Inner wall for a bin carrier's tower. One design must serve both sides, turned half round: 400 a year.

In mm, x runs along from the tower's middle, y outward from its centre line, z up from the ground.

- Deck rail: inner face y 86, M4 bolts at x ±90/±270, z 819, 200 N with the load to one side, shared with the tower side. The head ends at x ±285, z 830.
- Tower side: 2 thick, leaning in 9.5°, outer face y 138 at z 566; M4 screws from outside at x ±76/±228, z 566.
- Tower ends: inner faces near x ±245 at z 582 and ±255 at z 768, where they stop.
- Station track: passes inside y 75.
- Two cable conduits: grommets for 30 mm holes in 1.5 mm sheet, upright at x ±218/±168, y 110, around z 582.
- Load sensor: 12 mm beam, 15° off vertical, crosses y 86 at x 135.5, z 741.

Cables need fixing points. Indoors, visible.

The liner must back the rail, close the gap to the leaning side and carry cables. One sheet of 1.5 mm aluminium 5052 does it, the thickness that the grommets need. It is laser cut, folded and powder coated.

The upright web lies against the rail at y 86, with its inner face at 84.5, clear of the station's track. At z 582 it folds outward into a shelf about 47 mm deep, which holds the conduits' grommets. The shelf then folds down by 80.5° into a 26 mm hem, parallel to the tower side. Clinch nuts in the hem take the screws from outside.

Every hole comes in pairs about the middle, so the same piece fits either side when turned. A triangular window in each half spans z 671 to 803. The beam crosses at so flat an angle that it needs about 52 mm of height to pass through the 1.5 mm sheet. Small holes below the windows take cable ties.

The model, in OpenSCAD:

```openscad
// Tower liner, drawn in place on the left side, where outward is -y.

$fn = 96;
eps = 0.1;

THIN = 1.5;
THICK = 2;
BEND_R = 2;
CORNER_R = 2;
CLEAR = 4.5;        // M4
CLINCH_HOLE = 5.4;  // M4
TOP_Z = 250;
DECK_Z = TOP_Z + THIN;
LEAN = 9.5;
RAKE = 3;
HEAD_Y = 103;
CREASE_Z = 775;
HEAD_TOP_Z = 830;
HEAD_X = 285;
FOOT_Z = DECK_Z + THICK;
FOOT_X = 232;
WINDOW_R = 7;
RAIL_W = 15;
RAIL_BOLTS = [for (x = [-270, -90, 90, 270]) [x, 819]];
LINER_Y = HEAD_Y - THICK - RAIL_W - THIN;
SHELF_Z = 582;
LINER_SCREWS = [for (x = [-228, -76, 76, 228]) [x, 566]];
WINDOW_X = 122;
WINDOW_HALF = 92;
WINDOW_LOW = 665;
WINDOW_HIGH = 803;
LINER_HOLES = [[5, [[150, 606], [142, 640]]], [3, [[156, 627], [128, 654]]]];  // by diameter
CONDUIT_HOLE = 30;
CONDUIT_HEAD = [-218, 110];
CROSSING_X = -168;
SIDES = [-1, 1];

// Half the tower's width at that height.
function side_y(z) = HEAD_Y + (CREASE_Z - z) * tan(LEAN);

// Half the tower's length at that height.
function end_x(z) = FOOT_X + (z - FOOT_Z) * tan(RAKE);

function arc(centre, r, from, to, steps = 24) =
    [for (i = [0:steps]) let (a = from + (to - from) * i / steps) centre + r * [cos(a), sin(a)]];

reach = end_x(SHELF_Z) - 7.5;
fold_x = reach - 2;  // half the width of the shelf and hem
depth = side_y(SHELF_Z) - (THICK + THIN) / cos(LEAN) - LINER_Y;
hem_length = 26;
shelf_back = BEND_R + THIN;                   // setback of the bend from web to shelf
hem_back = BEND_R * tan((90 - LEAN) / 2);     // setback of the bend from shelf to hem

module web_outline() {
    half = [
        [reach, SHELF_Z],
        [end_x(CREASE_Z) - 7.5, CREASE_Z + 2],
        [HEAD_X - 3, CREASE_Z + 2],
        [HEAD_X - 3, HEAD_TOP_Z]
    ];
    intersection() {
        offset(r = -CORNER_R) offset(delta = CORNER_R)
            offset(r = CORNER_R) offset(delta = -CORNER_R)
                polygon(concat(half, [for (i = [3:-1:0]) [-half[i][0], half[i][1]]]));
        // the flat part ends where the bend starts
        translate([-HEAD_X, SHELF_Z + shelf_back])
            square([2 * HEAD_X, HEAD_TOP_Z - SHELF_Z]);
    }
}

module window() {
    offset(r = WINDOW_R) offset(delta = -WINDOW_R)
        polygon([[0, WINDOW_LOW], [WINDOW_HALF, WINDOW_HIGH], [-WINDOW_HALF, WINDOW_HIGH]]);
}

module web() {
    translate([0, -LINER_Y, 0]) rotate([90, 0, 0]) linear_extrude(THIN)
        difference() {
            web_outline();
            for (p = RAIL_BOLTS) translate(p) circle(d = CLEAR);
            for (end = SIDES) {
                for (holes = LINER_HOLES)  // for cable ties and clips
                    for (p = holes[1])
                        translate([end * p[0], p[1]]) circle(d = holes[0]);
                translate([end * WINDOW_X, 0]) window();
            }
        }
}

// Section of the shelf, the hem and their bends, in y and z.
module shelf_section() {
    c1 = [-LINER_Y - shelf_back, SHELF_Z + shelf_back];
    c2 = [-LINER_Y - depth + hem_back, SHELF_Z - BEND_R];
    turn = 180 - LEAN;
    hem_end = [-LINER_Y - depth, SHELF_Z] - hem_length * [sin(LEAN), cos(LEAN)];
    lap = 1;  // into the web
    polygon(concat(
        [[-LINER_Y, c1[1] + lap]],
        arc(c1, BEND_R + THIN, 0, -90),
        arc(c2, BEND_R, 90, turn),
        [hem_end, hem_end + THIN * [-cos(LEAN), sin(LEAN)]],
        arc(c2, BEND_R + THIN, turn, 90),
        arc(c1, BEND_R, -90, 0),
        [[-LINER_Y - THIN, c1[1] + lap]]
    ));
}

// Rounds the lower corners of the hem.
module hem_corners() {
    translate([0, -LINER_Y - depth, SHELF_Z]) rotate([90 - LEAN, 0, 0])
        for (m = [0, 1]) mirror([m, 0, 0])
            translate([fold_x - CORNER_R, CORNER_R - hem_length, -eps])
                linear_extrude(THIN + 2 * eps)
                    difference() {
                        translate([0, -CORNER_R - eps]) square(CORNER_R + eps);
                        circle(CORNER_R);
                    }
}

module shelf() {
    difference() {
        rotate([90, 0, 90])
            linear_extrude(2 * fold_x, center = true) shelf_section();
        hem_corners();
        for (p = LINER_SCREWS)
            translate([p[0], -side_y(p[1]), p[1]]) rotate([90 - LEAN, 0, 0])
                cylinder(d = CLINCH_HOLE, h = 10, center = true);
        for (end = SIDES, x = [CONDUIT_HEAD[0], CROSSING_X])  // cable ways
            translate([end * x, -CONDUIT_HEAD[1], SHELF_Z - eps])
                cylinder(d = CONDUIT_HOLE, h = THIN + 2 * eps);
    }
}

union() {
    web();
    shelf();
}
```
